A steel heat shield protects the side of a gas-cutting carriage. At its main fixing it has to stand clear of the body.

1. Hold the shield's inner face 15 mm from a flat pad on the body. The pad is 21 mm in diameter.
2. An M5 screw passes through the shield, across the gap and into the pad's centre. Take its clamping force as 5 kN.
3. Before the screw is tightened, the shield is tilted a little about this point to line it up, so nothing here may key it.
4. The place is warm and gets spatter.
5. Yearly need: 500.

This is a plain spacer, turned from 6061 bar. Being round and smooth, it lets the shield tilt about the screw until that is tightened.

Its length is the 15 mm gap. The diameter of 19 mm uses most of the 21 mm pad, so the shield has a broad seat, and still leaves 1 mm at the edge for a casting that is slightly off. The 5.5 mm hole clears the M5 screw.

Inside the 0.3 mm chamfers each end bears on 242 mm². The clamping force gives 5,000 / 242 = 21 MPa, which aluminium takes easily.

The model, in CadQuery:

```python
"""Boss post."""

import cadquery as cq

SHIELD_PAD = 37
SHIELD_Y = -52

result = (
    cq.Workplane("XY")
    .circle(19 / 2)
    .extrude(-SHIELD_Y - SHIELD_PAD)
    .faces("<Z or >Z")
    .edges()
    .chamfer(0.3)
    .faces(">Z")
    .workplane()
    .hole(5.5)
)
```
